A lead leaves a cast resistor case through a notch in its end wall. This part guards the lead against the cast edge and stops the notch while wet cement is poured inside.

- Datum: the lead's axis, 11.5 mm above the case's mounting face.
- Lead: 2.9 mm outside, threaded through after this part is seated.
- Wall: 3 mm thick, leaning inward 2° toward the top.
- Notch: 3 mm radius over the lead, sides opening 2° each way down to the mounting face, where it is open. The part goes in from there.
- Outside the wall, a window in the flange gives 2.3 mm of depth and 10.4 mm of width.
- Cover: a 2 mm plate closes the case. Its inner face lies 2.1 mm above the mounting face and its recess starts 1.5 mm inside the wall's outer foot. It should press on this part.
- Nothing may stand below the mounting face.
- Heat: up to 140 °C. Quantity: 40,000 a year.

Sealing against a rough cast notch at 140 °C calls for a soft, heat-proof piece, so it is compression-moulded silicone, with a side pin for the bore.

It is an arched grommet that slides up the open notch. Each fit is tight as moulded: the bore is 2.7 mm for the 2.9 mm lead, the neck's radius is 3.2 mm in a 3 mm notch, and the groove is 2.8 mm wide on the 3 mm wall.

Two lips, 2 mm thick and 4.5 mm in radius, overlap the notch by 1.5 mm and lean 2° with the wall. The outer lip has 0.3 mm to spare in the flange window.

The foot fills the notch down to 0.1 mm above the mounting face. Inside, it steps up to 2.1 mm, where the cover bears on it and keeps it in place. The outer edges of the lips are rounded by 0.8 mm.

CAD program (build123d, mm):

```python
"""Bushing."""

from functools import cache
from math import cos, radians, sin, tan
from build123d import *

WIDTH = 60
BODY_L = 138
DRAFT = 2
SLOPE = tan(radians(DRAFT))
WALL = 3
ROOM_L, ROOM_W = BODY_L - 2 * WALL, WIDTH - 2 * WALL
COVER_Z, COVER_T, COVER_GAP, LEDGE = 0.1, 2, 0.25, 1.5  # sunk only by its tolerance, so that it never lifts the flanges
REBATE_L, REBATE_W, SEAT_Z = ROOM_L + 2 * LEDGE, ROOM_W + 2 * LEDGE, COVER_Z + COVER_T
COVER_L, COVER_W = REBATE_L - 2 * COVER_GAP, REBATE_W - 2 * COVER_GAP
LEAD_Z = 11.5
BUSHING_R, BUSHING_LIP, BUSHING_EDGE_R = 4.5, 2, 0.8
NOTCH_R = 3
BUSHING_BORE, BUSHING_SQUEEZE, BUSHING_PINCH = 2.7, 0.2, 0.2  # as moulded: tight on lead, notch and wall
WALL_X = -BODY_L / 2 + LEAD_Z * SLOPE  # outside of the end wall, at the leads' height


def arch(radius):
    """A round top about the lead, with drafted sides down to the mounting face."""
    shoulder = (radius * cos(radians(DRAFT)), radius * sin(radians(DRAFT)))
    with BuildSketch() as outline:
        with BuildLine():
            Polyline((0, -LEAD_Z), (shoulder[0] + (LEAD_Z + shoulder[1]) * SLOPE, -LEAD_Z), shoulder)
            mirror(about=Plane.YZ)
            ThreePointArc(shoulder, (0, radius), (-shoulder[0], shoulder[1]))
        make_face()
    return outline.sketch


@cache
def make_bushing():
    """An arched grommet. Its two lips lean with the end wall between them."""
    outside = Plane.YZ.rotated((0, DRAFT, 0))
    with BuildPart() as bushing:
        with BuildSketch(outside.offset(-BUSHING_LIP), outside.offset(WALL - BUSHING_PINCH)):
            add(arch(BUSHING_R))
        extrude(amount=BUSHING_LIP)
        ends = bushing.faces().filter_by(outside).sort_by(Axis.X)
        fillet(ends[0].edges() + ends[-1].edges(), BUSHING_EDGE_R)
        with BuildSketch(Plane.YZ.offset(WALL / 2)):
            add(arch(NOTCH_R + BUSHING_SQUEEZE))
        extrude(amount=(WALL + BUSHING_LIP) / 2, both=True)
        split(bisect_by=Plane.XY.offset(COVER_Z - LEAD_Z))
        with Locations((-REBATE_L / 2 - WALL_X, 0, SEAT_Z - LEAD_Z)):  # the cover bears on this step
            Box(COVER_L, COVER_W, SEAT_Z, align=(Align.MIN, Align.CENTER, Align.MAX), mode=Mode.SUBTRACT)
        with Locations(Plane.YZ):
            Hole(BUSHING_BORE / 2)
    return bushing.part


result = make_bushing()
```
